- Closes the underside of a drone's motor pod, lets cooling air in and water out, and comes off for access to the speed controller.
- Yearly need: 600 black and 300 red.
- Datum: rotor axis at arm height; x outward, z up.
- The pod's lower rim lies in a plane through z = -21 on the axis, 12 degrees lower toward the arm (-x). Inside, the pod is at least 49.1 mm in radius there and just above.
- Two upright posts at y = ±39 end level at z = -17, tapped M3.
- Above the floor, an arm clamp reaches down to z = -21 between x = -38.5 and -18.5, with a screw head to -22.7 at x = -31.5.
- Load: air wash and handling only. Rain and sun.

The floor must lie in a sloping rim but screw to level posts. I mould it in ASA as a 2 mm plate tilted by 12 degrees, with two small level seats 11 mm across at the top. Each seat is hollow underneath, so the wall stays even and the M3 button head sits almost flush.

A radius of 48.8 mm leaves at least 0.3 mm to the pod's wall, and the plate sits 0.5 mm inside the rim. Under the clamp's outer end, the tightest place, it clears by more than 1 mm.

Seven slots, 3 mm wide at 8 mm pitch, give about 1,000 mm² for air and drain most of the floor. Water that lands beyond the last slot runs to the low edge, 5 mm further down, and leaves through the gap to the pod's wall, about 1 mm wide there. The 5 mm bars between them keep the plate stiff. The slots stop short of the seats. The gate is at the rim, away from the slots.

The model, in build123d:

```python
"""Black pod floor."""

from build123d import *

SKIN = 2  # wall of the pod and its floor
CLEAR = {3: 3.4, 4: 4.5}
POD_TOP = 62
POD_BOTTOM, POD_SLOPE = -21, 12
POD_POSTS = [(0, 39), (0, -39)]
POD_FLOOR_R, POD_FLOOR_SUNK, POD_SEAT_D = 48.8, 0.5, 11
VENT_W, VENT_PITCH, VENT_LENGTHS = 3, 8, (36, 50, 56, 58, 56, 50, 36)
PLATE_T = 3
MOTOR_Z = POD_TOP - SKIN
PLATE_Z = MOTOR_Z - PLATE_T
ESC_EAR = 2
ESC_POST_H = 12
FLOOR_POST_H = 60
POD_SEAT_Z = PLATE_Z - ESC_POST_H - ESC_EAR - FLOOR_POST_H
HIGH = (Align.CENTER, Align.CENTER, Align.MAX)
POD_UNDERSIDE = Plane(Pos(0, 0, POD_BOTTOM) * Rot(0, -POD_SLOPE, 0))


def under_floor(inset):
    """All that lies under the pod's floor, or with the wall as inset, under its upper face. Two level seats take the screws."""
    with BuildPart() as part:
        with Locations(POD_UNDERSIDE.offset(POD_FLOOR_SUNK + inset)):
            Box(200, 200, 80, align=HIGH)
        with Locations([(x, y, POD_SEAT_Z - SKIN + inset) for x, y in POD_POSTS]):
            Cone(POD_SEAT_D / 2 - SKIN + inset + 1, POD_SEAT_D / 2 - SKIN + inset, 10, align=HIGH)
    return part.part


with BuildPart() as floor:
    with BuildSketch():
        Circle(POD_FLOOR_R)
        for k, length in enumerate(VENT_LENGTHS):  # cooling air comes in here, and water drains
            with Locations(((k - len(VENT_LENGTHS) // 2) * VENT_PITCH, 0)):
                SlotOverall(length, VENT_W, rotation=90, mode=Mode.SUBTRACT)
        with Locations(POD_POSTS):
            Circle(CLEAR[3] / 2, mode=Mode.SUBTRACT)
    extrude(amount=2 * POD_BOTTOM)
    add(under_floor(SKIN), mode=Mode.INTERSECT)
    add(under_floor(0), mode=Mode.SUBTRACT)

result = floor.part
```
